A robot's tilting wrist housing has a round opening at its side, through which a fitter puts a bevel gear on its shaft. Once the gear is in, the opening must be closed against grease from inside and dust and splashes from outside.

- Opening 120 mm across, in the flat end of a hub 150 mm across. The cover may not stand out past the hub.
- Six M5 threads, 60° apart, on a 134 mm circle.
- A 0.5 mm rubber gasket lies under the cover.
- No gear comes within 25 mm of the opening's plane.
- No load but the gasket's pressure and the odd knock from a workpiece. The housing tilts and rolls, so grease can lie against the cover.
- 200 a year. It comes off only for repairs.

Nothing inside comes near, so the cover can be flat. It is a disc of S235, laser-cut and painted, with no machining.

At 148 mm across it stays 1 mm inside the hub's edge, which hides small errors of the casting. It overlaps the opening by 14 mm all round, and the gasket lies in that ring.

The six 5.5 mm holes are 67 mm apart, and between them only the plate's own stiffness presses the gasket. It is therefore 4 mm thick, which also stands up to knocks. About 4 mm of metal remains outside each hole.

There is no inspection hole or grease port in it, so the gasket is its only joint to seal.

The model, in CadQuery:

```python
"""Side cover."""

import cadquery as cq

CLEARANCE = {3: 3.4, 4: 4.5, 5: 5.5, 6: 6.6, 8: 9, 10: 11, 12: 13.5, 16: 17.5, 20: 22}
SIDE_HUB_D = 150
SIDE_BOLT_CIRCLE, SIDE_BOLT_COUNT, SIDE_BOLT_SIZE = 134, 6, 5
SIDE_COVER_T = 4

result = (
    cq.Workplane("XY")
    .circle((SIDE_HUB_D - 2) / 2)
    .polarArray(SIDE_BOLT_CIRCLE / 2, 0, 360, SIDE_BOLT_COUNT)
    .circle(CLEARANCE[SIDE_BOLT_SIZE] / 2)
    .extrude(SIDE_COVER_T)
)
```
